Below a drone's rotor, a fixed 28 mm post carries a spray valve and an atomizer, and this part is one half of the shell that clamps both to the post; the opposite half supplies the threads for its screws. From the post's axis and the upper edge of a groove in it, 5 mm wide and 24 mm across, the post ends 16 mm down, the valve (26 × 26 × 28 mm) is centred 67 mm down and 12 mm to one side, and the atomizer's 42 mm body starts 133 mm down and 64 mm to that side, upright, with an 8 mm hose leaving the shell beside it. Valve and atomizer weigh 0.26 kg, double that in a hard pull-up, everything is wet with pesticide, and 60,000 are needed a year.

The shell splits in the plane of post and atomizer, so each half opens straight out of its mould and the contents can be laid in. It is PA6-GF30 with a 2.2 mm wall, up to 25 mm deep, with rounded outer edges.

A rib about 4 mm wide enters the post's groove, so the shell hangs on a shoulder and not on friction. Another rib and the shell's lower rim close round the atomizer's body, and a third presses on the valve. Atomizer and valve have no shoulder, and friction alone holds them in the shell. In a hard pull-up they pull with 0.26 kg × 2 × 9.81 m/s² = 5.1 N; at a wet friction of 0.1 on both sides that takes 26 N of squeeze, and each screw gives some hundreds. The rim stops 0.2 mm short of the split plane. The halves therefore touch what they hold before they touch each other, and the screws really clamp.

There are three screws: one below the post and two by the atomizer. Their heads sit at the bottom of deep wells, on 2.5 mm of plastic next to the split, so 16 mm screws reach the other half and the plastic between isn't squeezed over its full depth. A 10 mm opening lets the hose out.

CAD program (CadQuery, mm):

```python
"""Lance cover. z runs up the axis of the post, here called the adapter; the upper edge of its groove lies at z = -183.
The atomizer lies toward -x. The halves part at y = 0, and this one lies toward -y."""

from math import radians, tan
import cadquery as cq

DRAFT = 1
SEAT_DRAFT = 0.6  # on faces that screws or other pieces bear on
RIB_BLEND = 0.6


def lean(height, angle=DRAFT):
    return height * tan(radians(angle))


MOTOR_FACE = 60  # the rotor's motor is mounted this far below the origin
DISC_TOP = 55
ADAPTER_D = 28
ADAPTER_GROOVE = (68, 73)
LANCE_TOP, ATOMIZER_X, ATOMIZER_Z, ATOMIZER_D, ATOMIZER_L = -172, -64, -316, 42, 52
LANCE_HALF, LANCE_WALL = 21, 2.2
LANCE_PLAN = [(19, LANCE_TOP), (19, -212), (-6, -300), (-34, -332), (-90, -332), (-90, -298), (-64, -256), (-19, -200), (-19, LANCE_TOP)]
LANCE_SCREWS = [(7.5, -214), (-30, -310), (-73, -293)]
VALVE_X, VALVE_Z = -12, -250
HOSE_EXIT = cq.Plane(origin=(-14, 0, -308), xDir=(4, 0, -1), normal=(1, 0, 4))
LANCE_GROOVE = [-MOTOR_FACE - DISC_TOP - z for z in ADAPTER_GROOVE]


def facing_part(y):
    """A workplane that looks toward the parting plane; its axes are x and -z."""
    return cq.Workplane(cq.Plane(origin=(0, y, 0), xDir=(1, 0, 0), normal=(0, 1, 0)))


def pegs(d, y0, y1):
    """Round bosses or cored holes at the screws, d across at y0."""
    high = y1 - y0
    peg = cq.Solid.makeCone(d / 2, d / 2 - lean(high), high)
    return facing_part(y0).pushPoints([(x, -z) for x, z in LANCE_SCREWS]).eachpoint(lambda loc: peg.moved(loc), True)


def rib(x0, x1, z0, z1, top, draft):
    """A rib that narrows by the draft on its way from the floor to y = top."""
    return (
        facing_part(-26)
        .center((x0 + x1) / 2, -(z0 + z1) / 2)
        .rect(x1 - x0, z1 - z0)
        .extrude(top + 26, taper=draft)
    )


def lance_body(inset):
    plan = cq.Wire.makePolygon([cq.Vector(x, -0.2, z) for x, z in LANCE_PLAN[::-1]], close=True)
    plan = plan.fillet2D(11, plan.Vertices())
    if inset:
        plan = plan.offset2D(-inset)[0]
    return (
        cq.Workplane("XZ", origin=(0, -0.2, 0))
        .newObject([plan])
        .toPending()
        .extrude(LANCE_HALF + 4 - inset - 0.2, taper=2)
        .faces("<Y")
        .edges()
        .fillet(9 - inset)
    )


def lance_seats():
    groove = LANCE_GROOVE
    adapter = cq.Workplane(origin=(0, 0, groove[0])).circle(ADAPTER_D / 2).extrude(LANCE_TOP + 30 - groove[0])
    neck = cq.Workplane(origin=(0, 0, groove[1])).circle(24 / 2).extrude(groove[0] - groove[1])
    atomizer = cq.Workplane(origin=(ATOMIZER_X, 0, ATOMIZER_Z - ATOMIZER_L)).circle(ATOMIZER_D / 2).extrude(ATOMIZER_L)
    hose = cq.Workplane(HOSE_EXIT).workplane(offset=-60).circle(10 / 2).extrude(72)
    return [adapter, neck, atomizer, hose]


def make_lance_cover():
    groove = LANCE_GROOVE
    inside = (
        rib(-25, 25, groove[1] + 0.3, groove[0] - 0.3, -0.2, SEAT_DRAFT)  # grips the adapter's groove
        .union(rib(-95, ATOMIZER_X + 25, ATOMIZER_Z - 5, ATOMIZER_Z - 2.5, -0.2, SEAT_DRAFT))  # grips the atomizer's motor
        .union(rib(VALVE_X - 16, VALVE_X + 25, VALVE_Z - 1.5, VALVE_Z + 1.5, -13, DRAFT))  # grips the valve
        .union(pegs(11, -26, -0.2))
        .intersect(lance_body(LANCE_WALL / 2))
    )
    hollow = lance_body(LANCE_WALL)
    half = lance_body(0).cut(hollow).union(inside)

    wall, ribs = hollow.val().Shells()[0], inside.val()

    def at_rib_foot(edge):
        """Whether a rib or boss meets the wall or floor at this edge."""
        middle = edge.positionAt(0.5)
        if middle.y > -0.3:
            return False
        spot = cq.Vertex.makeVertex(*middle.toTuple())
        return wall.distance(spot) < 0.005 and ribs.distance(spot) < 0.005

    half = half.edges().filter(at_rib_foot).fillet(RIB_BLEND)

    for seat in lance_seats():
        half = half.cut(seat)
    half = half.cut(pegs(7.2, -26, -2.7))
    return half.cut(cq.Workplane("XZ").pushPoints(LANCE_SCREWS).circle(3.2 / 2).extrude(5))


result = make_lance_cover()
```
